- Propeller for the two rotors of a 5 inch racing quadcopter that turn anticlockwise, seen from above.
- Diameter 127 mm, the class size.
- Datum: the underside of the hub, on the axis.
- Below: a motor bell with a 9 mm flat and eighteen radial grooves, 0.25 mm deep, which drive the hub. Outside the flat the bell falls away gently.
- Inside: a 4.98 mm shaft, up to 2.8 mm.
- Above: a 9 mm washer clamps the hub. It has a 3.2 mm hole and must not rest on the shaft.
- Duty: 11.2 N at about 27,000 rpm; 38,480 rpm at most.
- It hits grass and gates. Pilots change it at the field.
- 2,000 a year for new craft.

The blades curve, thin out and must all match, so I mould them, in PA6-GF30: stiff enough to hold pitch and tough enough for grass. Three blades share the load.

The blade angle stays near 15° from 12 to 58 mm radius. At 48 mm radius it drops 2.3 mm over 8.4 mm of chord, a pitch of about 83 mm. Further in the pitch is lower, so the inner blade does less work.

Sections are flat-bottomed, with edges at least 0.6 mm thick, where the mould parts and must fill. Thickness goes from 1.9 mm near the hub to 1 mm at the tip. With 3.7 N a blade acting at about 45 mm, bending reaches roughly 45 MPa between 12 and 18 mm radius. The root swells and curves round the hub, because a sharp corner there would start cracks.

The hub is 3.8 mm high, 1 mm more than the shaft's reach, so the washer clamps plastic. The 5 mm bore is reamed after moulding, for balance. The underside is plain, and the grooves bite into it.

The part in CadQuery (millimetres):

```python
"""Propeller CCW."""

import math
import cadquery as cq

SHAFT_D = 5
HUB_D, HUB_H = 9.2, 3.8  # the hub's side is straight, to leave the mould
HUB_BORE = SHAFT_D  # the plain 5 mm bore of a 5 inch propeller, reamed
BLADES, EDGE_LAND = 3, 0.6  # blunt edges, so that the mould fills
BLADE_STUB = (2.8, 2.0, 2.1, -2.0, 1.3, 1.3, 0.4)
BLADE_FILLET = [(4.5, 3.1, 2.2, -3.1, 1.3, 1.3, 0.8), (5.7, 3.5, 2.5, -3.2, 1.2, 1.3, 0.42)]  # these sections curve round the hub
BLADE_ROWS = [(7, 4.1, 2.8, -3.5, 1.1, 1.3, 0.3), (12, 5.8, 3.5, -4.3, 0.7, 1.3, 0.1), (18, 6.8, 3.7, -4.6, 0.5, 1.3, 0),
              (25, 7.1, 3.8, -4.6, 0.5, 1.2, 0), (32, 7.0, 3.8, -4.1, 0.7, 1.2, 0), (40, 6.5, 3.8, -3.2, 1.1, 1.1, 0), (48, 5.8, 3.7, -2.6, 1.4, 1.1, 0),
              (54, 4.8, 3.6, -2.3, 1.7, 1.1, 0), (58, 3.6, 3.4, -2.1, 1.9, 1.1, 0), (61, 2.3, 3.2, -1.8, 2.2, 1.05, 0), (63.5, 0.4, 2.9, -1.3, 2.6, 1.0, 0)]
CAMBER = [(0.1, 0.7), (0.3, 1.0), (0.55, 0.9), (0.8, 0.6)]  # along the chord, share of the crown


def blade_section(row, hand):
    """A flat-bottomed aerofoil across the blade, with a land at each edge where the mould parts."""
    r, nose, nose_z, tail, tail_z, thick, swell = row
    land = EDGE_LAND / 2 + swell

    def at(s, lift):
        y = nose + (tail - nose) * s
        return cq.Vector(math.sqrt(r * r - y * y) if row in BLADE_FILLET else r, hand * y, nose_z + (tail_z - nose_z) * s + lift)

    def skin(base, crown):
        points = [at(s, base + share * crown) for s, share in [(0, 0), *CAMBER, (1, 0)]]
        return cq.Edge.makeSpline(points, parameters=[0, 0.12, 0.32, 0.56, 0.8, 1])

    return cq.Wire.assembleEdges([
        skin(land, thick - EDGE_LAND),
        cq.Edge.makeLine(at(1, land), at(1, -land)),
        skin(-land, 0),
        cq.Edge.makeLine(at(0, -land), at(0, land)),
    ])


def propeller(hand):
    sections = [blade_section(row, hand) for row in (BLADE_STUB, *BLADE_FILLET, *BLADE_ROWS)]
    faces = [cq.Face.makeFromWires(sections[0]), cq.Face.makeFromWires(sections[-1])]
    for run in (sections[:2], sections[1:4], sections[3:]):
        faces += cq.Workplane(obj=cq.Solid.makeLoft(run)).faces("not |X").vals()
    blade = cq.Workplane(obj=cq.Solid.makeSolid(cq.Shell.makeShell(faces)))

    hub = cq.Solid.makeCone(HUB_D / 2 + 0.05, HUB_D / 2, HUB_H)
    part = cq.Workplane(obj=hub).rotate((0, 0, 0), (0, 0, 1), 180 / BLADES)
    for i in range(BLADES):
        part = part.union(blade.rotate((0, 0, 0), (0, 0, 1), i * 360 / BLADES))
    return part.cut(cq.Workplane("XY").circle(HUB_BORE / 2).extrude(2 * HUB_H, both=True))


result = propeller(1)
```
